The coil links of a servomotor are live at up to 600 V. This part shuts them in, keeps loose leads off the rotor, and holds the winding's socket and temperature sensor.

Datum: coil tips at z = 0, shaft axis at the centre, y up, angles from +x.
- It stands on an insulator wall between radii 38.1 and 40.3 at the teeth. Inside, twelve cheeks form a 53.9 bore, with a 4.3 mm gap between two of them at -y.
- Below it: links of 0.9 mm wire, crossing, and a crimp 3 mm high.
- Sensor 3 x 7 x 2 at radius 31, 165°, close to a coil but walled off from it.
- Socket 11 wide, 8.5 along z and 11 deep, at x = -5, from y = 27, mouth toward +y; three wires enter from below.
- A bearing hub, 43 to 43.4 across, comes down to z = 4.9. Ribs lie 12.9 mm up.
- 155 °C; bonded by resin; 20,000 a year.

Close to a 155 °C winding, the cover needs a hot-strength insulator that resin bonds to: PPS-GF40, moulded in one piece with 1.2 mm walls.

It is a shallow ring, 79.6 mm outside, with 3.5 mm of room beneath for the crimp and the crossing links. A skirt of 53.6 mm drops 2.5 mm between the cheeks and centres it. A lug 4.2 mm wide in the gap at -y sets its angle, so the socket ends up under the connector.

Around the opening a collar of 44.6 mm bore rises 4.5 mm. It overlaps the bearing hub with about 0.7 mm of clearance, so no lead can slip through to the rotor.

The sensor lies in a cup that reaches down to the coil. Its 1 mm floor is the compromise between insulation and a quick reading. The socket sits in a cradle with three walls, over a window for its wires.

CAD program (CadQuery, mm):

```python
"""Winding cover. It stands on the insulator wall round the coils, centred by the cheeks and clocked by a lug between two of them."""

from math import cos, radians, sin
import cadquery as cq

LEAD_IN = 0.5
POWER_Y = -5
COVER_D, COVER_T, COVER_ROOM, COVER_PILOT_D, COVER_PILOT_L, GUARD_D, GUARD_H = 79.6, 1.2, 3.5, 53.6, 2.5, 44.6, 4.5
COVER_TOP = COVER_ROOM + COVER_T
SENSOR_ANGLE, SENSOR_R, SENSOR_SIZE, SENSOR_WALL = 165, 31, (3, 7, 2), 1
TERMINAL = (11, 8.5, 11)
TERMINAL_FOOT = 27


def polar(r, angle):
    return (r * cos(radians(angle)), r * sin(radians(angle)))


def rounded(length, width, radius):
    """A rectangle with rounded corners."""
    return cq.Sketch().rect(length, width).vertices().fillet(radius)


def turned(points, radius, corners):
    """A solid of revolution through (r, z), with the listed corners rounded."""
    first, *others = [cq.selectors.NearestToPointSelector((*points[k], 0)) for k in corners]
    section = cq.Sketch().polygon([*points, points[0]]).vertices(sum(others, first)).fillet(radius)
    return cq.Workplane("XZ").placeSketch(section).revolve(360, (0, 0, 0), (0, 1, 0))


r, pilot, guard, t, lean = COVER_D / 2, COVER_PILOT_D / 2, GUARD_D / 2, COVER_T, 0.1
width, height, depth = TERMINAL
cover = turned([(r, 0), (r - lean, COVER_TOP), (guard + t + lean, COVER_TOP), (guard + t, COVER_TOP + GUARD_H), (guard + lean, COVER_TOP + GUARD_H), (guard, COVER_ROOM),
                (pilot - t - lean, COVER_ROOM), (pilot - t, -COVER_PILOT_L), (pilot - LEAD_IN, -COVER_PILOT_L), (pilot, LEAD_IN - COVER_PILOT_L), (pilot + lean, COVER_ROOM),
                (r - t - lean, COVER_ROOM), (r - t + lean, 0)], 0.3, (2, 6, 10, 11))
lug = (
    cq.Workplane(cq.Plane((0, -pilot - 0.3, COVER_ROOM), (-1, 0, 0), (0, 0, -1)))
    .rect(4.2, 1.6)
    .extrude(COVER_ROOM + COVER_PILOT_L - LEAD_IN, taper=1)
)
cover = cover.union(lug)

# A cup that reaches down to one coil's end, and walls the sensor off from it
sensor_x, sensor_y = polar(SENSOR_R, SENSOR_ANGLE)
outward = (*polar(1, SENSOR_ANGLE), 0)
cup = (
    cq.Workplane(cq.Plane((sensor_x, sensor_y, 0), outward, (0, 0, 1)))
    .placeSketch(rounded(*[size + 2 * SENSOR_WALL + 0.2 for size in SENSOR_SIZE[:2]], SENSOR_WALL + 0.3))
    .extrude(COVER_ROOM, taper=-1)
)
pocket = (
    cq.Workplane(cq.Plane((sensor_x, sensor_y, SENSOR_WALL), outward, (0, 0, 1)))
    .placeSketch(rounded(*[size + 0.2 for size in SENSOR_SIZE[:2]], 0.3))
    .extrude(COVER_TOP - SENSOR_WALL, taper=-1)
)
cover = cover.union(cup).cut(pocket)

# Cradle for the winding's socket, over a window for its tails
inner, back = width / 2 + 0.05, depth + 0.1
outer = inner + t
cradle = (
    cq.Workplane("XY", origin=(POWER_Y, TERMINAL_FOOT - t - 0.05, COVER_TOP))
    .polyline([(-outer, 0), (outer, 0), (outer, back), (inner, back), (inner, t), (-inner, t), (-inner, back), (-outer, back)])
    .close()
    .extrude(height / 2 - 1, taper=1)
)
window = (
    cq.Workplane("XY", origin=(POWER_Y, TERMINAL_FOOT + depth / 2 - 1, COVER_ROOM))
    .placeSketch(rounded(width - 2, 4, 1))
    .extrude(t, taper=-1)
)
cover = cover.union(cradle).cut(window)

result = cover
```
